Behind each of two pierced gilt scrolls on a clock's front there must be a dark ground, so that the scrollwork reads from across a room; that makes 48 a year. From the dial's centre, the right-hand recess runs from 7 to 42 mm below and out to 137 mm, and its inner edge is an arc of 51 mm radius about that centre. It is 2.5 mm deep with a flat floor, and the left one is its mirror image. Two M2 studs from the scroll pass through to the case 25 mm below the centre, at 85 and 119 mm out. The scroll presses the ground against the floor, and there is no other load.

The ground only has to be flat, dark and crisp at its edges. A separate plate can be painted before assembly, which avoids masking dark paint against fresh gilding inside a recess.

I cut it from brass C260 sheet, 0.5 mm thick. That is stiff enough to stay flat under the scroll and uses only a fifth of the recess's depth, so the scroll still sits well down in it.

The outline follows the recess 0.3 mm inside it all round, to allow for a cast edge and the paint. The stud holes are 2.4 mm, 0.2 mm clear of the M2 studs on each side. With no bends and no countersinks the plate has no front or back until it is painted, so one cut shape turned over serves the other side.

CAD program (CadQuery, mm):

```python
"""Panel ground, right-hand side, seen from the front: y is up, the dial's centre is at (0, 263), and z = 0 lies on the recess's floor."""

import cadquery as cq

PANEL_X = 137
PANEL_Z0 = 221
PANEL_Z1 = 256
GROUND_T = 0.5
DIAL_Z = 263
RING_R = 51
SCROLL_EYES = [(119, 238), (85, 238)]


def panel_face(play=0):
    return (
        cq.Sketch()
        .push([(PANEL_X / 2, (PANEL_Z0 + PANEL_Z1) / 2)])
        .rect(PANEL_X - 2 * play, PANEL_Z1 - PANEL_Z0 - 2 * play)
        .reset()
        .push([(0, DIAL_Z)])
        .circle(RING_R + play, mode="s")
        .reset()
    )


ground = (
    cq.Workplane("XY")
    .placeSketch(panel_face(0.3).push(SCROLL_EYES).circle(1.2, mode="s").reset())
    .extrude(GROUND_T)
)

result = ground
```
